When a garden chair folds, a 16 mm pin on its seat must be led down the inner side of the rear leg, whose face lies 246 mm from the chair's middle; the pin's tip reaches 243.6 mm and the seat's side 231.5 mm. Measured down from the leg pivot and back from a plane through its axis, which lies 3 mm before the leg's front face at the pivot and 0.5 mm before it at 660 mm down, the pin rests 180 mm down and 13 mm back in a step on the leg that fills 147 to 211 mm down and up to 15.3 mm back, leaves it rearward to 176 and 28.5 mm, runs straight to 377 and 23.5 mm, and ends forward at 381 and 8 mm. This part must keep the pin in the step against a 60 N shove until a thumb releases it, and hold it at the far end while the chair is carried; it is fixed to three tongues on the leg, moulded 3.24 mm wide to melt into 3 mm slots, two 50 mm long at 240 and 335 mm down and 24 mm back, and one crosswise at 161.5 mm down, from 15 to 38 mm back, and 100,000 a year are needed for this side.

Guiding, barring and holding can all be done by one PP moulding, because PP bends repeatedly without breaking and welds to a PP leg. The groove is 16.8 mm wide at its floor, with a raised rim 4.4 mm thick along the straight run.

Behind the step stands the pawl, a strut 33.5 mm long and 1.8 mm thick. Its tip is 1.8 mm from the pin, so a shove loads it mainly along its length. A tab lets a thumb bend it out of the way. The rear rim runs on upwards as the post that carries it.

At the lower end the rim thins to about 3 mm and is cut free by a slit, which makes it a spring clip. A 4 mm nib on it keeps the pin at the end.

Windows in the floor behind pawl and clip let a plain two-plate mould form both. The two long tongues come through slots in the floor, where the ultrasonic horn can reach them. The crosswise one ends in a blind slot, and the horn works on it through the 0.7 mm of floor that covers it.

The part in CadQuery (millimetres):

```python
"""Left track."""

import math
import cadquery as cq

WALL = 3.5
DRAFT, RIB_DRAFT = 1, 0.6
FAR = 800  # reaches past any piece
SEAT_PIN_D = 16
LEG_X = 270
LEG_FOOT = (-660, 52, 0.5, 47.5)  # z, width, front face, rear face
LEG_HEAD = (0, 46, 3, 41.5)
LEG_R, LEG_INNER_R = 6, 2.5
EAR_R = 22
PARTING = 24
SEAT_GAP = 1
TRACK_REST, TRACK_STEP, STEP_SLOPE = cq.Vector(13, -180), 16, 15  # the guide pin of the open chair lies at the front of the step
STEP_RISE, STEP_FRONT, STEP_REAR = 0.7, -0.3, 15.3  # a level roof, raised to clear the pin's way out, reaches past the pin's centre
STEP_BOX, BOX_WALL, STEP_ROOT, STEP_PAD = 64, 3, 247.2, 245.2  # the cored box round the step: length, end walls, root in the leg, and a pad behind it
TRACK_END, CURL_SLOPE = cq.Vector(8, -381), 15
TRACK_FLOOR, TRACK_ROOT, GROOVE_R, RAIL = 244.2, 248, SEAT_PIN_D / 2 + 0.4, 4.4
TRACK_KEY = (50, 3)
TRACK_KEYS = (-240, -335)
SEATED = cq.Vector(0.25, 0.3)  # a guide pin at rest lies that far forward and down in its step
PAWL_L = 33.5
PAWL_T = 1.8
PAWL_SLOPE = 55
PAWL_PLAY = 1.8
TAB_FOOT, TAB_TOP, PAWL_STOP = (2, 7), -124, 5.3  # a thumb pulls its tab back, until its tip meets the roof
POST_T, POST_KEY_Z, RIM_END = 3.2, -161.5, 30  # the rear rim runs on as the pawl's post, welded to a third tongue; the rim's top ends under the pawl
CLIP_T = 3
NIB_D = 4
CLIP_NIB = cq.Vector(5, 9.1)
SPRING_X, CLIP_SLIT = 243.7, 3.2  # pawl and clip stand free of the leg
SEAT_HALF = 231.5
STEP = cq.Vector(math.cos(math.radians(STEP_SLOPE)), math.sin(math.radians(STEP_SLOPE))) * TRACK_STEP
TRACK_TOP, TRACK_BEND = TRACK_REST + STEP, TRACK_END + cq.Vector(1, math.tan(math.radians(CURL_SLOPE))) * STEP.x
PAWL = (
    cq.Location(TRACK_REST)
    * cq.Location((0, 0, 0), (0, 0, 1), PAWL_SLOPE)
    * cq.Location((SEAT_PIN_D / 2 + PAWL_PLAY, -PAWL_T / 6, 0))
)  # at its tip, x toward its root


def on_pawl(along, up=0):
    """A point of the pawl, in the y and z of the track."""
    return cq.Vector((PAWL * cq.Location((along, up, 0))).toTuple()[0])


PAWL_ROOT, PAWL_PIVOT = on_pawl(PAWL_L), on_pawl(PAWL_L * 2 / 3)
TRACK_LINE, TRACK_RIM = [TRACK_REST + SEATED, TRACK_TOP, TRACK_BEND + cq.Vector(0, 0.3), TRACK_END], SEAT_HALF + SEAT_GAP
STEP_MIDDLE = TRACK_LINE[0] + cq.Vector(0, STEP_RISE / 2)


def across(y):
    """A workplane at y, with x and z as its axes; it faces -y."""
    return cq.Workplane("XZ", origin=(0, y, 0))


def upright(x):
    """A workplane at x, with y and z as its axes; it faces +x."""
    return cq.Workplane("YZ", origin=(x, 0, 0))


def corners(x, y, width, height):
    """The corners of a rectangle from its low corner, counterclockwise."""
    return [(x, y), (x + width, y), (x + width, y + height), (x, y + height)]


def drafted(plane, points, amount, taper):
    """A prism on a counterclockwise polygon; a positive taper narrows it, and all its corners stay sharp."""
    points = [cq.Vector(p) for p in points]
    inset = abs(amount) * math.tan(math.radians(taper))
    normals = []
    for start, end in zip(points, points[1:] + points[:1]):
        side = (end - start).normalized()
        normals.append(cq.Vector(-side.y, side.x))
    far = [
        p + (n0 + n1) * (inset / (1 + n0.dot(n1)))
        for p, n0, n1 in zip(points, normals[-1:] + normals[:-1], normals)
    ]
    return (
        plane.polyline([(p.x, p.y) for p in points]).close()
        .workplane(offset=amount)
        .polyline([(p.x, p.y) for p in far]).close()
        .loft(ruled=True)
    )


def cross_pin(d, y, z, x0=-FAR, x1=FAR):
    """A round bar along x."""
    return upright(x0).center(y, z).circle(d / 2).extrude(x1 - x0)


def leg_at(z):
    """Width, front face and rear face of a leg at z."""
    t = (z - LEG_HEAD[0]) / (LEG_FOOT[0] - LEG_HEAD[0])
    return [head + t * (foot - head) for head, foot in zip(LEG_HEAD[1:], LEG_FOOT[1:])]


def leg_body(top):
    """The rounded outside of the leg, drafted both ways from the parting."""
    low, foot, head = LEG_FOOT[0], leg_at(LEG_FOOT[0])[0], leg_at(top)[0]
    outline = [(LEG_X - foot / 2, low), (LEG_X + foot / 2, low), (LEG_X + head / 2, top), (LEG_X - head / 2, top)]
    blank = drafted(across(PARTING), outline, 55, DRAFT).union(drafted(across(PARTING), outline, -55, DRAFT))
    (_, a0, a1), (_, b0, b1) = leg_at(-FAR), leg_at(2 * top)
    side = (
        cq.Workplane("YZ")
        .polyline([(a0, -FAR), (a1, -FAR), (b1, 2 * top), (b0, 2 * top)]).close()
        .extrude(FAR, both=True)
    )
    body = blank.intersect(side)
    for end, radius in ((">Y", LEG_R), ("<Y", LEG_INNER_R)):
        body = body.faces(end).edges().filter(lambda e: low + 5 < e.Center().z < top - 5).fillet(radius)
    return body


def along_track(way, *stations):
    """All that lies within a radius of the guide pin's way; the stations give x and that radius."""
    sections = []
    for x, radius in stations:
        section = cq.Sketch()
        for start, end in zip(way, way[1:]):
            run = end - start
            section = (
                section.push([cq.Location((start + end) * 0.5)])
                .slot(run.Length, 2 * radius, angle=math.degrees(math.atan2(run.y, run.x)))
                .reset()
            )
        sections.append(section.clean().moved(cq.Location((0, 0, x))))
    return cq.Workplane("YZ").placeSketch(*sections).loft(ruled=True)


def track_groove():
    return along_track(TRACK_LINE, (TRACK_RIM - 1, GROOVE_R + 0.15), (TRACK_FLOOR, GROOVE_R))


def step_room():
    """The hollow of the step and a notch for the pawl's tip, both open to the rear."""
    depth = TRACK_RIM - 1 - STEP_PAD
    room = (
        upright(STEP_PAD)
        .center(STEP_MIDDLE.x, STEP_MIDDLE.y)
        .rect(2 * GROOVE_R, 2 * GROOVE_R + STEP_RISE)
        .extrude(depth)
        .edges("|X and <Y").fillet(GROOVE_R)
    )
    notch = [on_pawl(*p) for p in corners(-0.4, 0, PAWL_STOP, PAWL_STOP)]
    return room.union(upright(STEP_PAD).polyline([(p.x, p.y) for p in notch]).close().extrude(depth))


def track_step():
    """Sill, front wall and roof round the guide pin, in a box that is cored from the front."""
    length = STEP_BOX - 2 * BOX_WALL
    pockets = drafted(
        across(STEP_REAR - WALL),
        corners(TRACK_RIM + RAIL, STEP_MIDDLE.y - length / 2, STEP_REAR, length),
        STEP_REAR,
        -DRAFT,
    ).cut(cross_pin(2 * (GROOVE_R + RAIL), STEP_REAR - WALL, STEP_MIDDLE.y))
    box = drafted(
        across(STEP_REAR),
        corners(TRACK_RIM, STEP_MIDDLE.y - STEP_BOX / 2, STEP_ROOT - TRACK_RIM, STEP_BOX),
        STEP_REAR - STEP_FRONT,
        DRAFT,
    )
    # a pad, filleted into the box, turns the draft of the leg's face to the rear
    pad = (
        cq.Workplane("XY", origin=(0, 0, STEP_MIDDLE.y))
        .polyline([
            (SPRING_X, STEP_REAR), (TRACK_ROOT, STEP_REAR), (TRACK_ROOT, PARTING + 1),
            (STEP_PAD + 0.3, PARTING + 1), (STEP_PAD, STEP_REAR + 3),
        ]).close()
        .extrude(STEP_BOX / 2 + 1, both=True)
    )
    return box.union(pad).cut(pockets).cut(step_room())


def track_keys():
    """Two tongues along the leg and one under the pawl's post, which are welded into slots in the floor of the track."""
    keys = (
        upright(TRACK_FLOOR)
        .pushPoints([(PARTING, z) for z in TRACK_KEYS])
        .slot2D(TRACK_KEY[0], TRACK_KEY[1], 90)
        .extrude(TRACK_ROOT - TRACK_FLOOR)
    )
    post_key = drafted(
        across(STEP_REAR),
        corners(TRACK_FLOOR, POST_KEY_Z - TRACK_KEY[1] / 2, TRACK_ROOT - TRACK_FLOOR, TRACK_KEY[1]),
        STEP_REAR - PAWL_ROOT.x + 0.5,
        RIB_DRAFT,
    )
    return keys.union(post_key)


def spring_gaps(way):
    """What frees the pawl and the clip, and leaves room for the step: gaps in the rim (-1), or windows in the floor (1)."""
    reach, under, top = GROOVE_R + RAIL + 0.5, -2.6 * PAWL_T, TAB_TOP + 2
    front, low = STEP_REAR + 0.2, STEP_MIDDLE.y - STEP_BOX / 2 - 0.2
    pawl_gap = [
        (-5, low), (front, low), (front, TRACK_REST.y), (RIM_END, TRACK_TOP.y), (RIM_END, PAWL_PIVOT.y + under),
        (PAWL_ROOT.x, PAWL_ROOT.y + under), (PAWL_ROOT.x, top), (-5, top),
    ]
    height = 3 * reach if way > 0 else CLIP_SLIT
    clip_gap = corners(
        TRACK_END.x + GROOVE_R - 2 * reach, TRACK_END.y + reach + CLIP_SLIT - height, 2 * reach, height
    )
    return drafted(upright(SPRING_X), pawl_gap, way * 20, -RIB_DRAFT).union(
        drafted(upright(SPRING_X), clip_gap, way * 20, -RIB_DRAFT)
    )


def make_left_track():
    """A raised rim round the groove, the pawl behind the step, and the clip at its end; its back fits round the corners of the leg."""
    arm = [on_pawl(*p) for p in corners(0, -PAWL_T / 2, PAWL_L + 3, PAWL_T)]
    front, rear = (on_pawl(along) for along in TAB_FOOT)
    tab = [front, rear, (rear.x, TAB_TOP), (front.x, TAB_TOP)]
    pawl = drafted(upright(SPRING_X), arm, TRACK_RIM - SPRING_X, RIB_DRAFT).union(
        drafted(upright(SPRING_X), tab, TRACK_RIM - SPRING_X, RIB_DRAFT)
    )

    track = cq.Workplane("XY")
    for stretch, radius in ((TRACK_LINE[:3], GROOVE_R + RAIL), (TRACK_LINE[2:], GROOVE_R + CLIP_T - 0.1)):
        track = track.add(
            along_track(stretch, (TRACK_RIM, radius), (SPRING_X, radius + 0.15), (TRACK_ROOT, radius + 0.1))
        )
    track = track.combine()
    post = PAWL_ROOT + cq.Vector(POST_T + 0.1, POST_T)
    height = post.y - TRACK_TOP.y
    for x, width in ((TRACK_ROOT, 4 * POST_T), (TRACK_RIM, POST_T)):  # a strap, and on it the post of the pawl
        track = track.union(
            drafted(upright(SPRING_X), corners(post.x - width, TRACK_TOP.y, width, height), x - SPRING_X, RIB_DRAFT)
        )
    for tool in (track_groove(), spring_gaps(-1), spring_gaps(1), track_keys(), track_step(), leg_body(EAR_R)):
        track = track.cut(tool)
    nib = cross_pin(NIB_D, TRACK_END.x + CLIP_NIB.x, TRACK_END.y + CLIP_NIB.y, TRACK_RIM, SPRING_X)
    return track.union(pawl).union(nib)


result = make_left_track()
```
